A battery pack 176 mm long, 116 mm wide and 155 mm high, of 5.6 kg, stands level with the top of a robot's base plate and is taken out downward through it; one of these parts stands along each long side and keeps the pack from moving sideways, endways or up. The plate offers two M4 threads for each part, 110 mm apart and 73 mm from the pack's centre line. Foam under the pack presses it upward, the robot is laid on its side for service so that one part then carries the whole 55 N, neighbouring plates leave 186 mm along the pack's length and 183 mm of height, and 6,000 are made a year.

Two of these make a box that is open below, so each must wrap three edges of the pack and still let it drop out. That is a folded sheet: 2 mm DC01, laser-cut, bent and zinc plated.

The main face stands 0.5 mm off the pack. Flanges at both ends turn in and reach 15.5 mm round the pack's corners, also with 0.5 mm of play. The top flange turns in over the pack at 155 mm, and the foam presses the pack against it. Over the end flanges the part measures 181 mm, inside the 186.

The foot turns the other way, outward, so it leaves the pack's way down free. Its two 4.5 mm holes meet the threads. With the robot on its side, 55 N at mid-height, 77.5 mm up, bends the 165 mm wide foot with 4.3 N m. That gives 39 MPa, low for this steel. The corners are cut back so that neighbouring bends don't meet.

The model, in CadQuery:

```python
"""Battery cheek. Half of the battery box: it faces the pack at z = 0, and stands on y = 0."""

import cadquery as cq

BATTERY, BATTERY_PLAY, CHEEK_HOLES = (176, 116, 155), 0.5, (110, 146)
CHEEK_Y = BATTERY[1] / 2 + BATTERY_PLAY
SHEET = 2
CLEAR = {3: 3.4, 4: 4.5, 5: 5.5, 6: 6.6}  # clearance holes, ISO 273
SIDES = (1, -1)

half, top = BATTERY[0] / 2 + BATTERY_PLAY - SHEET, BATTERY[2] - SHEET
reach = CHEEK_HOLES[1] / 2 - CHEEK_Y - 2 * SHEET
bend = 2 * SHEET  # outside radius; the inside radius is SHEET
foot = bend + reach + 8  # height of the bottom flange
skirt = -SHEET - 14  # low edge of the top and side flanges

# Sheet with the bottom and top flanges
part = (
    cq.Workplane("YZ")
    .moveTo(0, foot)
    .lineTo(0, bend)
    .tangentArcPoint((bend, 0), relative=False)
    .lineTo(top, 0)
    .tangentArcPoint((top + SHEET, -SHEET), relative=False)
    .lineTo(top + SHEET, skirt)
    .lineTo(top + bend, skirt)
    .lineTo(top + bend, -SHEET)
    .tangentArcPoint((top, SHEET), relative=False)
    .lineTo(bend, SHEET)
    .tangentArcPoint((SHEET, bend), relative=False)
    .lineTo(SHEET, foot)
    .close()
    .extrude(half - 4, both=True)
)

# Sheet with the side flanges
sides = (
    cq.Workplane("XZ", origin=(0, 10, 0))
    .moveTo(-half - bend, skirt)
    .lineTo(-half - bend, -SHEET)
    .tangentArcPoint((-half, SHEET), relative=False)
    .lineTo(half, SHEET)
    .tangentArcPoint((half + bend, -SHEET), relative=False)
    .lineTo(half + bend, skirt)
    .lineTo(half + SHEET, skirt)
    .lineTo(half + SHEET, -SHEET)
    .tangentArcPoint((half, 0), relative=False)
    .lineTo(-half, 0)
    .tangentArcPoint((-half - SHEET, -SHEET), relative=False)
    .lineTo(-half - SHEET, skirt)
    .close()
    .extrude(-(top - 14))
)

# Screw holes in the bottom flange
bores = (
    cq.Workplane("XZ")
    .pushPoints([(s * CHEEK_HOLES[0] / 2, bend + reach) for s in SIDES])
    .circle(CLEAR[4] / 2)
    .extrude(-SHEET)
)

result = part.union(sides).cut(bores)
```
